This part is the floor of a racing quadcopter's cage, and 1,000 are needed a year. Measured from the cage's middle, four posts with M3 threads stand 16.7 mm to each side and 22.1 mm fore and aft, and two M3 standoffs 8.3 mm to each side and 24 mm aft. The side rails' inner faces are 13.3 mm from the centre line. The four arms' middle lines leave the centre line at 45 degrees, 6.2 mm fore and aft, and the arms start 26.5 mm along them. Two camera plates, centred 10.25 mm to each side, enter with tabs 4 x 1.5 mm, 25.5 mm ahead. Electronics sit on a 20 x 20 mm M2 pattern. A 15 mm strap holds the battery beneath, and at full throttle battery and electronics pull down with up to 56 N. Leads will be tied down here, and a chafed one must not short. The aircraft lands in damp grass.

The plate must carry 56 N between screw pairs 44.2 mm apart and must not conduct. I use 2 mm phenolic laminate, drilled and routed in one set-up.

The strap slots are 16 x 1.6 mm at 12.3 mm from the centre line, so their outer edges stay 0.2 mm inside the rails. The worst section lies between them. With the strap's pull spread over 15 mm, the moment is 28 N × 18.35 mm = 514 N mm. On 27.6 mm of width that gives about 28 MPa, well below the laminate's 100 MPa or so.

The flanks draw in to a waist 30.8 mm wide. Screw holes are 3.1 mm, close enough to locate the posts. The camera tab slots are 5.1 x 1.6 mm, longer than the tabs because their round ends would otherwise foul the corners. Four diamonds and two small slanted slots take cable ties.

The part in CadQuery (millimetres):

```python
"""Bottom plate. The nose points to -y, and right means +x. The origin is the cage's middle in plan, on the plate's underside."""

import math
import cadquery as cq

DIAGONAL = 200
SPREAD = 45  # arms to the centre line
REACH = 95.5  # station of the motor axis
MOTOR_X = REACH * math.sin(math.radians(SPREAD))
MOTOR_Y = math.sqrt((DIAGONAL / 2) ** 2 - MOTOR_X**2)
CROSSING = MOTOR_Y - REACH * math.cos(math.radians(SPREAD))
M3_FIT = 3.1  # holes that locate their piece on its screws
M2_CLOSE = 2.2  # ISO 273 fine
PLAY = 0.1  # between two milled faces
PLATE_T = 2
WAIST = (15.4, 10.3)
HIP, HIP_R = (18.3, 13.3), 3
CORNER = (19.8, 23.5)  # the flank runs from the hip toward this point
FRONT_CORNER_R = 1
PLATE_FRONT = 26  # station at which the plate ends, just short of the front arms
POST_SCREW = (16.7, 22.1)
STANDOFF_AT = (8.3, 24)
STACK = 20  # 20 x 20 flight stack, M2
STRAP_X, STRAP_L, STRAP_W = 12.3, 16, 1.6  # for a 15 mm battery strap
OPENING_R = 0.8
END_DIAMOND = [(6.2, 15.7), (9.6, 13.7), (12.7, 16), (9.9, 19.4)]
TAIL = [(19.9, 25.6, 3), (12.2, 24.7, 1.5), (10.8, 27.2, 1.5), (7.2, 28.4, 0.8), (5.2, 24.2, 2), (0, 22.6, 12)]
BOTTOM_NOSE = [(0, -26.8, 3), (2, -26.2, 0.5), (2.1, -23.4, 1.5), (6.4, -24.4, 2.5), (6.5, -29.6, 0.5)]
BOTTOM_EAR_X = 11.5
TIE_SLOT_AT, TIE_SLOT_L = (2.6, 18.6), 4.5
RAIL_R = 2  # a cutter leaves the inside corners of the flank round
CAMERA_W = 19
CAMERA_T = 1.5
CAMERA_X = (CAMERA_W + CAMERA_T) / 2
TAB_SLOT_L, TAB_SLOT_W = 5.1, CAMERA_T + PLAY  # the round ends close on the tab's corners
BOTTOM_TAB_Y = -25.5


def beside_arm(station, across):
    """Plan position by the rear right arm: station counts along its middle line from the centre line, across counts outboard and forward."""
    sin, cos = math.sin(math.radians(SPREAD)), math.cos(math.radians(SPREAD))
    return station * sin + across * cos, CROSSING + station * cos - across * sin


def meet(a, b, c, d):
    """Where the lines ab and cd cross."""
    t = ((c[0] - a[0]) * (d[1] - c[1]) - (c[1] - a[1]) * (d[0] - c[0])) / ((b[0] - a[0]) * (d[1] - c[1]) - (b[1] - a[1]) * (d[0] - c[0]))
    return a[0] + t * (b[0] - a[0]), a[1] + t * (b[1] - a[1])


def both_sides(half):
    """A right half, and its mirror image on the way back."""
    return half + [(-x, y, r) for x, y, r in reversed(half) if x]


def rounded_polygon(corners):
    """A closed wire through corners (x, y, radius)."""
    points = [cq.Vector(x, y) for x, y, _ in corners]
    arcs = []
    for i, (_, _, radius) in enumerate(corners):
        point = points[i]
        back = (points[i - 1] - point).normalized()
        ahead = (points[(i + 1) % len(points)] - point).normalized()
        half_angle = back.getAngle(ahead) / 2
        setback = radius / math.tan(half_angle)
        middle = point + (back + ahead).normalized() * (radius / math.sin(half_angle) - radius)
        arcs.append((point + back * setback, middle, point + ahead * setback))

    wire = cq.Workplane("XY").moveTo(arcs[-1][2].x, arcs[-1][2].y)
    for start, middle, end in arcs:
        wire = wire.lineTo(start.x, start.y).threePointArc((middle.x, middle.y), (end.x, end.y))
    return wire.close()


def plate_outline(nose, ear_x):
    """Nose, the edge that lies square across the front arm, flank and tail."""
    edge = [(x, -y) for x, y in (beside_arm(PLATE_FRONT, 0), beside_arm(PLATE_FRONT, 1))]
    ear = meet(*edge, (ear_x, 0), (ear_x, 1))
    corner = meet(*edge, (HIP[0], -HIP[1]), (CORNER[0], -CORNER[1]))
    tail = meet(HIP, CORNER, TAIL[0][:2], TAIL[1][:2])
    flank = [(HIP[0], -HIP[1], HIP_R), (WAIST[0], -WAIST[1], RAIL_R), (*WAIST, RAIL_R), (*HIP, HIP_R)]
    return rounded_polygon(
        both_sides(nose + [(*ear, FRONT_CORNER_R), (*corner, FRONT_CORNER_R)] + flank + [(*tail, TAIL[0][2])] + TAIL[1:])
    )


POST_SCREWS = [(side * POST_SCREW[0], end * POST_SCREW[1]) for end in (1, -1) for side in (1, -1)]
STANDOFFS = [(side * STANDOFF_AT[0], STANDOFF_AT[1]) for side in (1, -1)]

front_diamond = [(x, -y) for x, y in END_DIAMOND]

plate = (
    plate_outline(BOTTOM_NOSE, BOTTOM_EAR_X)
    .extrude(PLATE_T)
    .pushPoints([(STRAP_X, 0), (-STRAP_X, 0)])
    .slot2D(STRAP_L, STRAP_W, 90)
    .cutBlind(PLATE_T)
    .pushPoints([(CAMERA_X, BOTTOM_TAB_Y), (-CAMERA_X, BOTTOM_TAB_Y)])
    .slot2D(TAB_SLOT_L, TAB_SLOT_W, 90)
    .cutBlind(PLATE_T)
)

for side in (1, -1):
    for diamond in (END_DIAMOND, front_diamond):
        plate = plate.cut(rounded_polygon([(side * x, y, OPENING_R) for x, y in diamond]).extrude(PLATE_T))
    plate = (
        plate.pushPoints([(side * TIE_SLOT_AT[0], TIE_SLOT_AT[1])])
        .slot2D(TIE_SLOT_L, STRAP_W, -side * SPREAD)
        .cutBlind(PLATE_T)
    )

plate = (
    plate.pushPoints(POST_SCREWS + STANDOFFS)
    .circle(M3_FIT / 2)
    .cutBlind(PLATE_T)
    .pushPoints([(x * STACK / 2, y * STACK / 2) for x in (1, -1) for y in (1, -1)])
    .circle(M2_CLOSE / 2)
    .cutBlind(PLATE_T)
)

result = plate
```
